- Holds up the shallow front part of a cooler's pan, which would otherwise hang over the deck that the cooler stands on.
- Datum: outer front face of the pan (x = 0, rearward positive), deck (z = 0).
- The pan's floor is flat from the front to x = 298, with its underside at z = 14. Behind that it falls to a sump, which stands on the deck itself from x = 313. The pan is 440 wide and of 1 mm steel.
- The deck is 1.2 mm sheet, with a cross beam under it from x = 183 to 213.
- A foam strip, 36 wide and 18 thick, centred at x = 164, stops air under the pan. It must be backed over its full width and squeezed to about 13.
- Load: at worst the whole cooler, 240 N.
- It can stand in condensate. 300 are made a year.

A channel with its back against the pan does both jobs: two legs carry the weight, and the room between them takes the foam strip. It is 14 mm high, to match the gap, and runs the pan's full width of 440 mm.

I put the legs at x = 115 and 198. The rear one stands over the middle of the deck's cross beam, where the thin deck can't dent. Together with the sump, which stands on the deck behind them, the legs keep the pan from rocking. The 83 mm between them leaves the 36 mm strip free to spread. Under the 1 mm back the foam has 13 mm, as it needs.

The load is small: 240 N on two legs of 440 x 1 mm is 0.3 MPa. So 1 mm DC01 is enough, the same as the pan, which makes the spot welds simple. It is laser-cut with two folds. Because it may stand wet, it is phosphated and powder-coated together with the pan after welding, and the edges of the lap between them are then sealed. It isn't zinc-plated, as the acid would stay in the lap and rust it from within.

The model, in FreeCAD:

```python
"""Sill. A channel under the shallow part of the pan, which stands on the step, as the deck is called here.

The origin is that of the whole unit: the pan's outer front face is at x = 25, and the top of the deck at z = 165.
"""

import FreeCAD as App
import Part
from FreeCAD import Vector

THIN = 1.0  # cooler
STEP_Z = 165
COOLER_SIDE = 221
PAN_SIDE = COOLER_SIDE - THIN
PAN_Z = 179
SILL_X = (140, 223)


def block(inset, radius):
    """Block on the step, inset at its sides and top, with its two long top edges rounded."""
    box = Part.makeBox(
        SILL_X[1] - SILL_X[0] - 2 * inset,
        2 * PAN_SIDE,
        PAN_Z - STEP_Z - inset,
        Vector(SILL_X[0] + inset, -PAN_SIDE, STEP_Z),
    )
    edges = [e for e in box.Edges if abs(e.CenterOfMass.y) < 0.01 and e.CenterOfMass.z > STEP_Z + 0.01]
    return box.makeFillet(radius, edges)


sill = block(0, 2 * THIN).cut(block(THIN, THIN))

result = sill
Part.show(result)
```
